- This is the front frame of a server drive tray. It joins a steel pan to a steel cover and carries the lever and release button.
- Datum: x right from centre, y back from the cover's front edge, z up from the underside; mm.
- Room: pan floor z 0.8, cover z 26.4, cover sides x ±51.4, cover rear wall y 21.9; front limit y -9.5.
- Cover: its foot lies on the pan floor from y 13.5 back, up to z 1.4. Its top has slots 4.6 x 1.8 at (±16.5, 7.5) to snap into, and bumps 0.3 deep at (-10.2, 11.4) and (27, 10); its right side has dimples 0.8 deep at y 3.4 and 15.8, z 22.2.
- Pan, right wall: a lip reaches in to x 49.5 at z 12.2 to 13, y 0 to 15.5; an earthing finger's foot lies inside the wall at y 2.3 to 3.5, z 4.7 to 9.3.
- Lever: 16 high, centred z 13.5, on a 3 mm pin at (-41.5, 6.5). It leaves at the left and needs stops when shut and 42° open; the open stop takes about 315 N.
- Button: 16 square, centred x 35, on a 2 mm pin at (18.8, 2.8); rocks 17°, with a 6 mm coil spring behind.
- Pin heads, 1 high under the cover: 6 across on the lever's pin, 4.2 on the button's. The lever's spring bears on the frame's back wall at x -35.6, z 17.9.
- Two light pipes, 2.2 x 1.8, show at x 47.4, z 5.3 and 8.4. Between y 9 and 21 they cross to the pan's right wall.
- Screws: 2.5 x 8 from below at y 17.5, x -44.3, -15.3, 13.7, 42.7; 2 x 5 from below at (±32, 10), from above at (±44.3, 16), from the right at y 15.8, z 22.2.
- Air 0.7 l/s; UL 94 V-0; 200,000 a year.

So many seats in one frame call for a moulding, and PC-ABS V0 gives the flame rating. The main draw is front to rear with 0.6 degrees of draft; three slides form the top, the underside and the right side, where the screws and pins enter.

Two decks 2 mm thick leave a pocket 17 mm high at the front for the 16 mm lever and button. Each pin passes through both decks, so it is held at both ends. Ribs on the back wall stop the lever when shut and the button at both ends of its travel. A slanted block behind the hinge meets the open lever over a broad face, because 315 N on an edge would mark it.

The back wall is open between its ribs for air. The upright screws form their own thread in 5.2 mm bosses, with pilots of 1.6 and 2.0 mm. A column at the right holds two windows, 0.3 mm larger than the light pipes each way.

CAD program (FreeCAD, mm):

```python
"""Bezel."""

import FreeCAD as App
import Part
from FreeCAD import Vector
from math import atan2, copysign, cos, radians, tan

WIDTH, HEIGHT = 106.2, 27
MID, OUTSIDE = HEIGHT / 2, WIDTH / 2
WALL = 2
DRAFT = 0.6
SEAT_PLAY, RUN_PLAY, SHEET_PLAY = 0.1, 0.2, 0.3
PAN_T = 0.8
WALL_H = 13
INSIDE = OUTSIDE - PAN_T
LIP_L = 15.5
COVER_T = 0.6
COVER_R = 0.6
COVER_L = 22.5
COVER_X = INSIDE - SHEET_PLAY
UNDER = HEIGHT - COVER_T
LUG_X, LUG_Y, LUG_SLOT = 16.5, (7.5, 17), (4.6, 1.8)
PEGS = [(-10.2, 11.4), (27, 10)]
PEG_H = 0.3
DIMPLES = [(3.4, 2), (15.8, 3.4)]  # y, diameter of the flat
DIMPLE_Z = 22.2
DIMPLE_H = 0.8
FOOT_Y = 13.5
SCREW_L = 5
SCREW_HEAD = 3.8
PILOT_D = 1.6
TOP_SCREWS = [(s * 44.3, 16) for s in (-1, 1)]
SIDE_SCREW = (DIMPLES[1][0], DIMPLE_Z)  # y, z
FRONT_SCREWS = [(s * 32, 10) for s in (-1, 1)]
FOOT_SCREW_L = 8
FOOT_SCREW_HEAD = 4.7
FOOT_PILOT_D = 2
FOOT_SCREWS = [(-44.3 + i * 29, 17.5) for i in range(4)]  # through floor and foot
PIVOT = (-41.5, 6.5)
ROCKER = (18.8, 2.8)
PIVOT_D, PIVOT_HEAD, ROCKER_D, ROCKER_HEAD = 3, 6, 2, 4.2
PIN_HEAD_H = 1
PIN_SEAT = UNDER - PIN_HEAD_H - SHEET_PLAY
FACE_Y, RAIL_H, RAIL_SLOPE, NOSE_R, NOSE_BEVEL, FRAME_R = -6.3, 5, 10, 1.5, 2, 1.2
RAIL = [(-55, -2.1), (-32.5, FACE_Y), (-30, FACE_Y), (-27.5, -3.3), (14.2, -3.3), (14.6, FACE_Y), (24.5, FACE_Y), (27, -4.5), (48, -4.5)]
COLUMN_X, COLUMN_FRONT_X, COLUMN_R, COLUMN_BEVEL = 44.9, 52.4, 2, 1.4
BODY_X, BODY_L, BODY_TOP = COVER_X - COVER_T - SHEET_PLAY, COVER_L - COVER_T - SHEET_PLAY, UNDER - PEG_H
BODY = [(-BODY_X, 0), (BODY_X, 0), (BODY_X, BODY_L), (0.3 - BODY_X, BODY_L)]
TOP_DECK, LOW_DECK = HEIGHT - RAIL_H + WALL, RAIL_H - WALL
BACK_Y, SIDE_IN, FOOT_TOP = 17.5, 49.5, PAN_T + COVER_T  # inside of back wall and right wall; seat on the cover's foot
CHAMBER_X, CHAMBERS = 45.8, ((3.1, 10.1), (11.9, 20.4))  # hollows behind the column; the light pipe lies in the lower
RIB_T, RIB_X, RIM_Y, BOSS_D, BOSS_H = 1.2, (-29.5, PEGS[0][0], 8, PEGS[1][0]), 18.5, 5.2, 10.2
STOP_X, STOP_Y, BUTTON_STOP_X = 9.3, 5.95, 41  # the ribs that stop lever and button
BACK_VENTS = [(-31.5, 7.5), (12.5, 19.5), (23, 31)]  # from x, to x: the back wall is open between its ribs
LIP_SLOT, DIMPLE_X = (WALL_H - PAN_T, WALL_H + RUN_PLAY), COVER_X - COVER_T - DIMPLE_H
WAYS, WAY_Z = [(1.3, 6.7), (11, BODY_L)], (3.8, 9.7)  # in the right wall, for the side finger's foot and the light pipe
COIL_X = 35
POST_D = 4.2
POST_L = 2.5
FULL_OPEN = 42
LEVER_H = 16
LEVER_BACK = 5.5
TOE = [(-21, LEVER_BACK), (-38, 9.4), (-41.5, 10.8), (-47, 10.8), (-56.2, 9), (-56.5, 6.7), (-49, 6.5)]  # gusset, hub and toe
BUTTON_BACK = 0.7
PRESS = 17
TAIL_X = (16.8, 20.2)
TAIL_Y = 13
TAIL_REST = 3
LENS_X = 47.4
LENS_W = 2.2
PIPE_Z = (5.3, 8.4)
PIPE_H = 1.8
UP, DOWN = Vector(0, 0, 1), Vector(0, 0, -1)


def box(x0, x1, y0, y1, z0, z1):
    """A box between its faces."""
    return Part.makeBox(x1 - x0, y1 - y0, z1 - z0, Vector(x0, y0, z0))


def level(points, z0, z1):
    """A level polygon, extruded from z0 to z1."""
    corners = [Vector(x, y, z0) for x, y in points]
    return Part.Face(Part.makePolygon(corners + corners[:1])).extrude(Vector(0, 0, z1 - z0))


def upright(points, x0, x1):
    """An upright polygon, drawn in y and z, extruded from x0 to x1."""
    corners = [Vector(x0, y, z) for y, z in points]
    return Part.Face(Part.makePolygon(corners + corners[:1])).extrude(Vector(x1 - x0, 0, 0))


def cylinders(places, d, z0, z1):
    """Upright cylinders of diameter d."""
    return [Part.makeCylinder(d / 2, z1 - z0, Vector(x, y, z0)) for x, y in places]


def rounded_outline(points, radii, z=0, inset=0):
    """A level polygon, counterclockwise, moved inwards by inset and rounded at some of its corners."""
    corners = []
    for i, point in enumerate(points):
        corner = Vector(point[0], point[1], z)
        before, after = points[i - 1], points[(i + 1) % len(points)]
        into = (corner - Vector(before[0], before[1], z)).normalize()
        out = (Vector(after[0], after[1], z) - corner).normalize()
        turn = atan2(into.cross(out).z, into.dot(out))
        corner = corner + Vector(-into.y - out.y, into.x + out.x, 0) * (inset / (1 + cos(turn)))
        radius = radii.get(point, 0)
        if radius:
            radius -= copysign(inset, turn)
            reach = radius * tan(abs(turn) / 2)
            middle = corner + (out - into).normalize() * (radius / cos(turn / 2) - radius)
            corners.append((corner - into * reach, middle, corner + out * reach))
        else:
            corners.append((corner,))
    edges = []
    for i, corner in enumerate(corners):
        if len(corner) == 3:
            edges.append(Part.Arc(*corner).toShape())
        edges.append(Part.LineSegment(corner[-1], corners[(i + 1) % len(corners)][0]).toShape())
    return Part.Wire(edges)


def drafted(x0, x1, z0, z1, y0, y1, radius=0, draft=DRAFT):
    """A rectangle at y0, with rounded corners if it has a radius, that narrows towards y1."""
    points = [(x0, z0), (x1, z0), (x1, z1), (x0, z1)]
    radii = dict.fromkeys(points, radius)
    inset = abs(y1 - y0) * tan(radians(draft))
    ends = [rounded_outline(points, radii, -y0), rounded_outline(points, radii, -y1, inset)]
    return Part.makeLoft(ends, True, True).rotated(Vector(0, 0, 0), Vector(1, 0, 0), 90)


def countersunk(at, way, d, head, depth):
    """A pilot hole with a 90 degree countersink."""
    return Part.makeCylinder(d / 2, depth, at, way).fuse(Part.makeCone(head / 2, 0, head / 2, at, way))


def opened(point):
    """Where a point of the lever lies when it is fully open."""
    pivot = Vector(PIVOT[0], PIVOT[1], 0)
    return pivot + App.Rotation(UP, -FULL_OPEN).multVec(Vector(point[0], point[1], 0) - pivot)


def bezel_pocket():
    """The room for lever and button, open to the front and to the left."""
    pressed_y = ROCKER[1] + (BUTTON_BACK - ROCKER[1]) / cos(radians(PRESS)) + (BUTTON_STOP_X + WALL / 2 - ROCKER[0]) * tan(radians(PRESS))
    pocket = drafted(-OUTSIDE - 5, COLUMN_X, RAIL_H, HEIGHT - RAIL_H, FACE_Y, BODY_L)
    # back wall, and the block on which the toe's back lands when the lever is fully open
    root, tip = opened(TOE[3]), opened(TOE[4])
    face = [(p.x, p.y) for p in (root + (tip - root) * share for share in (1.15, 0.25))]
    back = [(-WIDTH, BODY_L), (-WIDTH, face[0][1]), *face, (PIVOT[0] - 0.3, face[1][1]), (PIVOT[0], BACK_Y), (WIDTH, BACK_Y), (WIDTH, BODY_L)]
    pocket = pocket.cut(level(back, 0, HEIGHT))
    for x, y in ((STOP_X, STOP_Y), (BUTTON_STOP_X, pressed_y), (TAIL_X[1] + WALL / 2, TAIL_Y - TAIL_REST)):  # stops: lever shut, button in, button out
        pocket = pocket.cut(drafted(x - WALL / 2, x + WALL / 2, 0, HEIGHT, BACK_Y, y))
    post_end = POST_D / 2 - POST_L * tan(radians(5))
    return pocket.cut(Part.makeCone(POST_D / 2, post_end, POST_L, Vector(COIL_X, BACK_Y, MID), Vector(0, -1, 0)))


# face: the indicator column and two rails
column = rounded_outline(
    [(COLUMN_X, FACE_Y), (COLUMN_FRONT_X, FACE_Y), (OUTSIDE, 0), (COLUMN_X + FACE_Y * tan(radians(DRAFT)), 0)],
    {(COLUMN_FRONT_X, FACE_Y): COLUMN_R},
)
bezel = Part.Face(column).extrude(Vector(0, 0, HEIGHT))
bezel = bezel.cut(
    upright([(FACE_Y, HEIGHT - RAIL_H), (FACE_Y + COLUMN_BEVEL, HEIGHT), (FACE_Y, HEIGHT)], 0, OUTSIDE)
)
rail_points = [(RAIL[0][0], WALL), *RAIL, (RAIL[-1][0], WALL)]
noses = dict.fromkeys(RAIL[2:4] + RAIL[6:8], NOSE_R)
rail_l = RAIL_H + 0.1
rail_inset = rail_l * tan(radians(RAIL_SLOPE))
# the inner corner of the top rail starts all but sharp and widens to a cone
top_noses = {**noses, RAIL[4]: 0.001}
top_rail = rounded_outline(rail_points, top_noses, HEIGHT - rail_l)
top_end = rounded_outline(rail_points, top_noses, HEIGHT, rail_inset)
bezel = bezel.fuse(Part.makeLoft([top_rail, top_end], True, True))
# the lower rail keeps a sharp inner corner all the way down
low_rail = rounded_outline(rail_points, noses, rail_l)
low_end = rounded_outline(rail_points, noses, 0, rail_inset)
bezel = bezel.fuse(Part.makeLoft([low_rail, low_end], True, True))
for z, way in ((HEIGHT, -1), (0, 1)):  # facets on the noses beside the hinge
    facet = [(FACE_Y, z), (FACE_Y + NOSE_BEVEL, z), (FACE_Y, z + way * (RAIL_H - 0.5))]
    facet_x = RAIL[3][0] + NOSE_R
    bezel = bezel.cut(upright(facet, facet_x, facet_x - OUTSIDE))
bezel = bezel.common(drafted(-OUTSIDE, OUTSIDE, 0, HEIGHT, 0, FACE_Y, FRAME_R))

# body between pan and cover
bezel = bezel.fuse(level(BODY, PAN_T, BODY_TOP))
# seat on the cover's foot, and lead-ins for the cover
step = FOOT_Y - SHEET_PLAY
for points in (
    [(step, 0), (BODY_L, 0), (BODY_L, FOOT_TOP + COVER_R), (BODY_L - COVER_R, FOOT_TOP), (step, FOOT_TOP)],
    [(BODY_L, BODY_TOP), (BODY_L - COVER_R, BODY_TOP), (BODY_L, BODY_TOP - COVER_R)],
):
    bezel = bezel.cut(upright(points, -OUTSIDE, OUTSIDE))
for z0, z1, end, screws in (
    (TOP_DECK, TOP_DECK + WALL + 1, SIDE_IN, TOP_SCREWS),
    (LOW_DECK - WALL - 1, LOW_DECK, COLUMN_X - WALL, FRONT_SCREWS + FOOT_SCREWS),
):
    # coring between ribs and bosses
    core = box(-SIDE_IN, end, 0, RIM_Y, z0, z1)
    core = core.cut([box(x - RIB_T / 2, x + RIB_T / 2, 0, BODY_L, z0, z1) for x in RIB_X])
    for places, d in ((screws, BOSS_D), ([PIVOT], PIVOT_HEAD + 2 * RIB_T), ([ROCKER], ROCKER_HEAD + 2 * RIB_T)):
        core = core.cut(cylinders(places, d, z0, z1))
    bezel = bezel.cut(core)
bezel = bezel.fuse(cylinders(TOP_SCREWS, BOSS_D, TOP_DECK, UNDER))
# ramped lugs that snap into the cover's slots
front, rear = (LUG_Y[0] + s * (LUG_SLOT[1] / 2 - RUN_PLAY) for s in (-1, 1))
lug = [(front, TOP_DECK), (rear, TOP_DECK), (rear, BODY_TOP), (front + 0.5, HEIGHT - RUN_PLAY), (front, HEIGHT - RUN_PLAY)]
lug_half = LUG_SLOT[0] / 2 - SHEET_PLAY
for s in (-1, 1):
    bezel = bezel.fuse(upright(lug, s * LUG_X - lug_half, s * LUG_X + lug_half))
bezel = bezel.cut(bezel_pocket())
# plenum and vents in the back wall
bezel = bezel.cut(drafted(-BODY_X + WALL, COLUMN_X - 0.4, RAIL_H, HEIGHT - RAIL_H, BODY_L, BACK_Y + WALL))
for x0, x1 in BACK_VENTS:
    bezel = bezel.cut(drafted(x0, x1, MID - LEVER_H / 2, MID + LEVER_H / 2, BACK_Y, BACK_Y + WALL, 1, -DRAFT))
bezel = bezel.fuse(cylinders(FOOT_SCREWS, BOSS_D, LOW_DECK, BOSS_H))
# chambers behind the column, and the light pipe's windows
for heights in CHAMBERS:
    bezel = bezel.cut(drafted(CHAMBER_X, SIDE_IN + 0.2, *heights, BODY_L, FACE_Y + WALL))
window_w, window_h = LENS_W + SHEET_PLAY, PIPE_H + SHEET_PLAY
for z in PIPE_Z:
    bezel = bezel.cut(
        box(LENS_X - window_w / 2, LENS_X + window_w / 2, FACE_Y, FACE_Y + WALL, z - window_h / 2, z + window_h / 2)
    )
# right wall: slot for the pan's lip, ways for light pipe and finger, seat for the dimples
bezel = bezel.cut(box(BODY_X - WALL, BODY_X, 0, BODY_L, *LIP_SLOT))
bezel = bezel.cut(
    upright(
        [(BODY_L, LIP_SLOT[0]), (LIP_L + 2, LIP_SLOT[0]), (BODY_L, CHAMBERS[1][0] - SHEET_PLAY)],
        BODY_X,
        BODY_X - WALL,
    )
)
for ends in WAYS:
    bezel = bezel.cut(box(BODY_X - WALL, BODY_X, *ends, *WAY_Z))
bezel = bezel.cut(box(DIMPLE_X, DIMPLE_X + WALL, 0, BODY_L, DIMPLE_Z - DIMPLES[1][1], HEIGHT))
for at, d, head in ((PIVOT, PIVOT_D, PIVOT_HEAD), (ROCKER, ROCKER_D, ROCKER_HEAD)):
    bezel = bezel.cut(cylinders([at], d + SEAT_PLAY, BODY_TOP - HEIGHT, BODY_TOP))
    bezel = bezel.cut(cylinders([at], head + 2 * RUN_PLAY, PIN_SEAT, BODY_TOP))
for places, way in (
    ([Vector(x, y, HEIGHT) for x, y in TOP_SCREWS], DOWN),
    ([Vector(x, y, 0) for x, y in FRONT_SCREWS], UP),
    ([Vector(COVER_X, *SIDE_SCREW)], Vector(-1, 0, 0)),
):
    for at in places:
        bezel = bezel.cut(countersunk(at, way, PILOT_D, SCREW_HEAD + 0.2, SCREW_L + 1))
for x, y in FOOT_SCREWS:
    bezel = bezel.cut(countersunk(Vector(x, y, 0), UP, FOOT_PILOT_D, FOOT_SCREW_HEAD + 0.8, FOOT_SCREW_L + 1))

result = bezel.removeSplitter()
Part.show(result)
```
